- This cap surrounds the top jet of an oil diffusion pump and condenses oil vapour that strays upward. 300 are needed a year.
- Datum: the pump's axis and the valve face above. Depths run downward.
- The jet's hot head is a cone, 30 mm across at 21.5 mm depth and 54 mm at 50.5 mm. It reaches 240 °C, rises up to 1.4 mm when hot and must not touch the cap.
- Gas passes outside the cap. At 56 mm depth the casing's inside radius is 88.5 mm, and at least 195 cm² must stay open.
- A collar with a 15 mm spigot sits on top, on the axis, its shoulder at 15 mm depth.
- Two cooled arms hold the cap at one side. Their flat feet, 30 mm long, slope 22° from the axis and touch at 23 mm radius, 20 mm deep.
- Heat: at most 16 W, from 48 cm² of black surface at 3.4 kW/m².
- It works in high vacuum and oil vapour.

Heat arrives all round the cap but leaves only at the two arms, so the sheet itself must conduct. Copper does that about 24 times better than stainless steel (390 against 16 W/mK). I spin it from 1.5 mm sheet, since the shape is a plain round cup, and nickel-plate it.

The wall slopes 22°, which lets the arms' feet lie along it. It also runs nearly parallel to the jet's head, about 6 mm away. Under the flat top there are 5 mm when cold and still 3.6 mm after the head has risen.

The rim reaches 6 mm below the head's own rim, so vapour turning upward there meets cold metal. At 75 mm across it leaves about 202 cm² for gas; a wider skirt would soon use up the 7 cm² to spare.

The top has a 15.1 mm hole for the collar's spigot. The corner is rounded to 4 mm inside, which suits spinning.

The part in OpenSCAD (millimetres):

```openscad
// Cold cap, drawn mouth up: z = 0 is the underside of its flat top,
// at 16.5 mm depth in the pump, and z grows with depth.

$fn = 180;

SLIP = 0.1;
COLD_R = 20;
COLD_H = 40;
COLD_T = 1.5;
COLD_ANGLE = 22;
COLD_CORNER = 4;
COLLAR_SPIGOT = 15;
COLD_CAP = [[(COLLAR_SPIGOT + SLIP) / 2, 0], [COLD_R, 0], [COLD_R + COLD_H * tan(COLD_ANGLE), COLD_H]];

function unit(angle) = [cos(angle), sin(angle)];
function heading(from, to) = atan2(to[1] - from[1], to[0] - from[0]);
function arc(centre, r, start, end, steps = 24) =
    [for (i = [0:steps]) centre + r * unit(start + (end - start) * i / steps)];

// Sheet of even thickness on the right of a profile with a round corner.
// The profile has three points and turns left.
module sheet_section(profile, thickness, corner) {
    a = heading(profile[0], profile[1]);
    b = heading(profile[1], profile[2]);
    centre = profile[1] - corner * tan((b - a) / 2) * unit(a) + corner * unit(a + 90);

    polygon(concat(
        [profile[0]],
        arc(centre, corner, a - 90, b - 90),
        [profile[2], profile[2] + thickness * unit(b - 90)],
        arc(centre, corner + thickness, b - 90, a - 90),
        [profile[0] + thickness * unit(a - 90)]
    ));
}

rotate_extrude()
    sheet_section(COLD_CAP, COLD_T, COLD_CORNER);
```
